At each end of a lifting frame, two cross tubes end in a 9.53 mm plate. That is too thin to hold them square, so a block behind it must lengthen their seats. The datum is the lower tube's axis.

- Tubes: ground to 24.95 mm outside, 4 mm wall, the second 100 mm above the first. Total seat length should be about one tube diameter.
- Tubes must not pull out or turn.
- An M16 tie rod crosses 60 mm ahead and 37 mm up, with a nut, 24 mm across flats, tightened on each side of the block.
- The end plate reaches 35 mm behind the tubes and can be drilled and tapped. It has a 36 mm opening round the tie rod, with room for the nut on that side, and a set screw that bears on each tube.
- Each tube end brings up to 1.3 kN across its axis.
- 60 needed yearly.

Laser-cut 19.05 mm 6061 brings the seat to 19.05 + 9.53 = 28.6 mm, and about 26 mm once the tube's lead-in is taken off. At 1.3 kN the mean pressure is 1,300 / (25 × 26) = 2 MPa; the length is there to stop tilting. Both 25 mm seats are bored on the mill in one set-up, to keep the 100 mm pitch.

Four M6 screws between the tubes clamp the block to the end plate. For each tube, another M6 enters from the rear edge, passes through the tube and threads into the wall ahead. It stops the tube from pulling out and turning; the end plate's set screw holds the tube still within the 0.3 mm play that its 6.6 mm cross holes leave each way.

The outline is a tall bar with one tab forward for the tie rod. The tab has a 17 mm clearance hole and flat faces for the nuts, which clamp the block. Elsewhere the material beyond that wall is cut away. The block is powder coated, with the seats, the threads and the clamped faces masked: the coat would close the seats, which have only 0.05 mm of play.

The part in CadQuery (millimetres):

```python
"""Tube block. x runs to the rear, y upward and z along the tubes; the datum, the lower tube's axis, is at x = 205, y = 925."""

import cadquery as cq

T19 = 19.05
PITCH = {2: 0.4, 3: 0.5, 4: 0.7, 5: 0.8, 6: 1, 8: 1.25, 10: 1.5, 12: 1.75, 16: 1.5}
CLEAR = {2: 2.4, 3: 3.4, 4: 4.5, 5: 5.5, 6: 6.6, 8: 9, 12: 13}
TUBE_D = 25
TUBES = [(205, 1025), (205, 925)]
TIE_D, TIE = 16, (145, 962)  # M16 x 1.5
TUBE_BLOCK_REAR, TUBE_BLOCK_SCREWS = 225, [(y, z) for y in (184, 214) for z in (951, 999)]
TUBE_BLOCK_OUTLINE = [(TUBE_BLOCK_REAR, 905), (TUBE_BLOCK_REAR, 1045), (174, 1045), (174, 992), (129, 978), (129, 946), (174, 932), (174, 905)]


def tapped_hole(d, depth, point):
    """The cutter for a tapped hole that runs from point towards -x. depth is the thread's."""
    r, core = d / 2, (d - PITCH[d]) / 2
    floor = depth + 2 * PITCH[d]
    return (
        cq.Workplane("XY", origin=point)
        .polyline([(0, 0), (0, r), (-depth, r), (-depth, core), (-floor, core), (-floor - 0.6 * core, 0)])
        .close()
        .revolve(360, (0, 0), (1, 0))
    )


block = cq.Workplane("XY").polyline(TUBE_BLOCK_OUTLINE).close().extrude(T19).edges("|Z").fillet(8)

# ISO 273 clearance holes
block = block.faces(">Z").workplane(origin=(0, 0, T19)).pushPoints(TUBE_BLOCK_SCREWS).hole(CLEAR[6])
block = block.faces(">Z").workplane(origin=(0, 0, T19)).pushPoints([TIE]).hole(TIE_D + 1)

for y, z in TUBES:
    block = (
        block.faces(">X")
        .workplane(origin=(TUBE_BLOCK_REAR, z, T19 / 2))
        .hole(CLEAR[6], TUBE_BLOCK_REAR - y - TUBE_D / 2 + 2)
    )
    block = block.cut(tapped_hole(6, 11, (y - TUBE_D / 2 + 1, z, T19 / 2)))

# Seats bored right through in one set-up, which keeps their pitch.
block = block.faces(">Z").workplane(origin=(0, 0, T19)).pushPoints(TUBES).cskHole(TUBE_D, TUBE_D + 1, 90)

result = block
```
